Your part is the gearbox-side half of a robot vacuum's drive wheel. It carries the tyre and joins it to the axle. z = 0 is the tyre's inner edge; the gearbox is on the + side.

- Axle: steel, 5 mm, knurled from z = −13.8 to −6.6; 1.05 N m.
- Gearbox: a fixed skirt, 44 mm across, reaches to z = −4. A fixed collar, 17.5 mm across, reaches to −7.5. A felt ring of 9 mm bore, z −7.4 to −5.9, must wipe the hub. A shim of 8 mm outside diameter runs against it at −5.8.
- Tyre: 17 mm wide, 59.2 mm bore before fitting, with a middle rib 2.4 mm wide down to 53.2 mm. Eight evenly spaced notches, 1.3 mm wide, run through the rib's full width and reach out to 56.9 mm across.
- Outer disc: four 5.1 mm bosses on a 15 mm radius, ending at −7.6, for 2.6 mm screws driven from the gearbox side.

The press load is 100 N on the tyre. Hair and dust everywhere. 400,000 a year.

ABS moulded straight over the axle's knurl gives a joint without parts or play. At 1.05 N m the plastic round the 7.2 mm knurl sees 1,050 / (113 × 2.5) = 3.7 MPa in shear.

The gearbox side is a recess 45.2 mm across and 8 mm deep. The fixed skirt runs in it with about 0.6 mm of gap, to keep most lint out. The centre boss is 9.6 mm across, so the felt is stretched on it, and it ends at −5.8 for the shim.

The rim is 60.8 mm across and stretches the tyre by 2.7%. It stops at −7.4, so that it presses 0.1 mm into the tyre's rib when the disc closes from the other side. Eight ribs reach into the tyre's rib as keys, so torque does not rely on friction.

Four sockets of 5.4 mm centre the disc's bosses, and 1.6 mm floors take the screw heads. Walls are mostly 1.6 mm, with ribs behind web and rim.

The part in FreeCAD (millimetres):

```python
"""Hub."""

import math
import FreeCAD as App
import Part
from FreeCAD import Vector

WALL, DRAFT, LEAD = 1.6, 1, 0.3  # mouldings: wall, draft in degrees, lead-in chamfer
SLOPE = math.tan(math.radians(DRAFT))
RIM_R = 30.4
TYRE_W = 17
BEAD_R, BEAD_W, BEAD_NIP, BEAD_KEYS = 26.6, 2.4, 0.1, 8  # inner rib, clamped between hub and disc
RECESS_R, RECESS_Z = 22.6, -8  # depth
WEB_Z = RECESS_Z - WALL
HUB_R, HUB_TOP, HUB_END = 4.8, -5.8, -15.2
WHEEL_SCREWS = 4
WHEEL_SCREW_R = 15
WHEEL_SCREW_D = 2.6
WHEEL_BOSS_R = 2.6
WHEEL_SEAT_Z = -6
AXLE_D = 5
RUNNING = 0.03
AXLE_START, KNURL_END = -13.8, -6.6


def polar(r, angle, z=0):
    return Vector(r * math.cos(math.radians(angle)), r * math.sin(math.radians(angle)), z)


def turned(profile, at=Vector(), rounds=()):
    """Revolves (r, z) corners about z at a place; rounds are (corner's index, radius)."""
    corners = [Vector(r, 0, z) for r, z in profile]
    radii = dict(rounds)
    edges = []
    last = corners[-1]
    for k, corner in enumerate(corners):
        if k in radii:
            radius = radii[k]
            back = (corners[k - 1] - corner).normalize()
            ahead = (corners[(k + 1) % len(corners)] - corner).normalize()
            half = back.getAngle(ahead) / 2
            start = corner + back * (radius / math.tan(half))
            end = corner + ahead * (radius / math.tan(half))
            middle = corner + (back + ahead).normalize() * (radius / math.sin(half) - radius)
            edges.append(Part.LineSegment(last, start).toShape())
            edges.append(Part.Arc(start, middle, end).toShape())
            last = end
        else:
            edges.append(Part.LineSegment(last, corner).toShape())
            last = corner
    solid = Part.Face(Part.Wire(edges)).revolve(Vector(0, 0, 0), Vector(0, 0, 1), 360)
    return solid.translated(at)


def post(at, r, root, tip):
    """A drafted boss or core of radius r at its tip."""
    return turned([(0, root), (r + SLOPE * abs(tip - root), root), (r, tip), (0, tip)], at)


def bore(at, d, mouth, end, drafted=False):
    """A hole with a lead-in, of diameter d at its end."""
    way, r = math.copysign(LEAD, end - mouth), d / 2 + drafted * 0.6 * SLOPE * abs(end - mouth)
    return turned([(0, mouth), (r + LEAD, mouth), (r, mouth + way), (d / 2, end), (0, end)], at)


def bar(a, b, width, z):
    """A rib in plan, with round ends."""
    along = (b - a).normalize() * (width / 2)
    across = Vector(-along.y, along.x, 0)
    up = Vector(0, 0, z)
    a, b = a + up, b + up
    return Part.Wire([
        Part.LineSegment(a - across, b - across).toShape(),
        Part.Arc(b - across, b + along, b + across).toShape(),
        Part.LineSegment(b + across, a + across).toShape(),
        Part.Arc(a + across, a - along, a - across).toShape(),
    ])


def rib(a, b, width, root, tip, draft=DRAFT):
    """A rib along z from its root, narrowing toward its tip."""
    tip_width = width - 2 * math.tan(math.radians(draft)) * abs(tip - root)
    return Part.makeLoft([bar(a, b, width, root), bar(a, b, tip_width, tip)], True, True)


def make_axle():
    """The axle's end, as far as the hub holds it."""
    seat, shaft = AXLE_D / 2, (AXLE_D - RUNNING) / 2
    return turned([(0, AXLE_START), (seat - LEAD, AXLE_START), (seat, AXLE_START + LEAD), (seat, KNURL_END),
                   (shaft, KNURL_END + LEAD), (shaft, 0), (0, 0)])


BEAD_FACE = -(TYRE_W - BEAD_W) / 2 - BEAD_NIP  # where the hub's rim ends; the disc's ends as far from the other side
KEY_WAYS = [360 * (k + 0.5) / BEAD_KEYS for k in range(BEAD_KEYS)]
SCREW_WAYS = [360 * k / WHEEL_SCREWS for k in range(WHEEL_SCREWS)]

hub = turned([(0, HUB_TOP), (HUB_R - 0.05 - LEAD, HUB_TOP), (HUB_R - 0.05, HUB_TOP - LEAD), (HUB_R, RECESS_Z),
              (RECESS_R - 0.15, RECESS_Z), (RECESS_R, 0), (RIM_R, 0), (RIM_R - 0.1, BEAD_FACE), (RIM_R - 1.5, BEAD_FACE),
              (RIM_R - WALL, -WALL), (RECESS_R + WALL, -WALL), (RECESS_R + WALL - 0.15, WEB_Z), (HUB_R, WEB_Z),
              (HUB_R - 0.1, HUB_END), (0, HUB_END)],
             rounds=[(3, 0.5), (4, 0.6), (5, 0.4), (6, 0.3), (11, 0.5), (12, 0.5)])

# Ribs behind the rim, whose ends key the tyre's bead, and ribs behind the web
ribs = []
for way in KEY_WAYS:
    ribs.append(rib(polar(RECESS_R + 1, way), polar(RIM_R - 1, way), 1.2, -WALL, BEAD_FACE, draft=0.6 * DRAFT))
    ribs.append(rib(polar(RECESS_R + 1, way), polar(BEAD_R + 1.2, way), 1.05, BEAD_FACE, WEB_Z + 0.2, draft=0.6 * DRAFT))
    ribs.append(rib(polar(HUB_R - 0.5, way), polar(RECESS_R - 2, way), 1.1, WEB_Z, WEB_Z - 3))
hub = hub.fuse(ribs).removeSplitter()

hub = hub.cut(make_axle())  # moulded over the axle's knurl

# Sockets that locate and drive the disc's bosses
for way in SCREW_WAYS:
    at = polar(WHEEL_SCREW_R, way)
    hub = hub.fuse(post(at, WHEEL_BOSS_R + 1.5, RECESS_Z, WHEEL_SEAT_Z)).removeSplitter()
    hub = hub.cut(bore(at, 2 * WHEEL_BOSS_R + 0.2, WEB_Z, WHEEL_SEAT_Z - WALL, drafted=True))
    hub = hub.cut(Part.makeCylinder(WHEEL_SCREW_D / 2 + 0.15, WALL, polar(WHEEL_SCREW_R, way, WHEEL_SEAT_Z - WALL)))

result = hub
Part.show(result)
```
